This board closes the wooden case of a hand-turned coffee grinder and carries the whole iron mill. On top, centred on the grinding axis, stands a foot 121 mm across. Its spout has a 54 mm mouth that drops grounds into a drawer below, and its 3.5 mm flange has three 4 mm holes at radius 55.5 mm, at 60°, 180° and 300° from the forward x axis, for 3.5 × 16 wood screws. The case below is kidney-shaped, 262 mm long and 129 mm deep, the middle of its back 60.5 mm behind the grinding axis, with tangent arcs of 200.5, 65.5, 30.5 and, hollow at the front, 476 mm. Four 8 mm dowels rise 10 mm from it at (10, ±110) and (42, ±80). A steadying hand presses with 200 N at (20, −100), and the hand's 43 N on the crank, about 160 mm to one side of the axis, twists the foot with 7 N m. Timber comes up to 200 mm wide; 1,500 boards a year.

The board is visible and takes screws, so it is solid oak, 17 mm thick, routed from both sides and varnished. It overhangs the case by 14.5 mm all round. That makes it 158 mm deep, which one stock width covers.

The edge has a 5 mm lip, a 1.5 mm ledge and a 10 mm quarter-round. Inside the moulding, the flat top reaches 62 mm forward of the axis, just enough for the foot's 60.5 mm radius.

The chute is a plain 56 mm hole, 1 mm larger all round than the spout, so no ledge catches grounds.

Pilot holes of 2.5 mm go 13.5 mm deep. The screws reach about 12.5 mm into the wood, and 3.5 mm of board stays whole below. The hand's twist loads each screw with 7 / (3 × 0.0555) = 42 N sideways. The dowel holes are blind, 10 mm deep, and leave 7 mm of oak above them.

The model, in CadQuery:

```python
"""Top board."""

import math
import cadquery as cq

BACK_X = -75
KIDNEY = [(215, 29), (80, 88), (45, 74)]
TOP_T = 17
EDGE_H = 5
LEDGE = 1.5
OVOLO = 10
CHUTE_D = 56
DOWELS = [(10, -110), (42, -80)]
DOWEL_D = 8
DOWEL_IN_BOARD = 10
FOOT_SCREW_R, FOOT_SCREWS, PILOT_D, PILOT_DEPTH = 55.5, 3, 2.5, 13.5


def kidney(inset):
    """The base's plan, so far inside the boards' edge."""
    x, y, direction = BACK_X + inset, 0, 180
    half = []
    for radius, angle in KIDNEY:
        r = radius - inset
        cx = x - r * math.cos(math.radians(direction))
        cy = y - r * math.sin(math.radians(direction))
        for a in (direction + angle / 2, direction + angle):
            x = cx + r * math.cos(math.radians(a))
            y = cy + r * math.sin(math.radians(a))
            half.append((x, y))
        direction += angle
    half = half[1:]  # the back arc runs across the centre line in one piece

    hollow = math.radians(sum(angle for _, angle in KIDNEY) - 180)
    hollow_r = -y / math.sin(hollow)
    hollow_x = x - hollow_r * (1 - math.cos(hollow))

    other_half = [(px, -py) for px, py in reversed(half)]
    path = half + [(hollow_x, 0)] + other_half + [(BACK_X + inset, 0), half[0]]
    plan = cq.Workplane("XY").moveTo(*path[0])
    for middle, end in zip(path[1::2], path[2::2]):
        plan = plan.threePointArc(middle, end)
    return plan.close()


DOWEL_SPOTS = [(x, side * y) for side in (1, -1) for x, y in DOWELS]


def moulded_board(thickness):
    return (
        kidney(LEDGE)
        .extrude(EDGE_H + OVOLO)
        .faces(">Z")
        .edges()
        .fillet(OVOLO - 0.01)
        .union(kidney(0).extrude(EDGE_H))
        .union(kidney(LEDGE + OVOLO).extrude(thickness))
    )


chute = cq.Workplane("XY").circle(CHUTE_D / 2).extrude(TOP_T)
dowel_holes = (
    cq.Workplane("XY")
    .pushPoints(DOWEL_SPOTS)
    .circle(DOWEL_D / 2)
    .extrude(DOWEL_IN_BOARD)
)
pilots = (
    cq.Workplane("XY", origin=(0, 0, TOP_T))
    .polarArray(FOOT_SCREW_R, 180, 360, FOOT_SCREWS)
    .circle(PILOT_D / 2)
    .extrude(-PILOT_DEPTH)
)

result = moulded_board(TOP_T).cut(chute).cut(dowel_holes).cut(pilots)
```
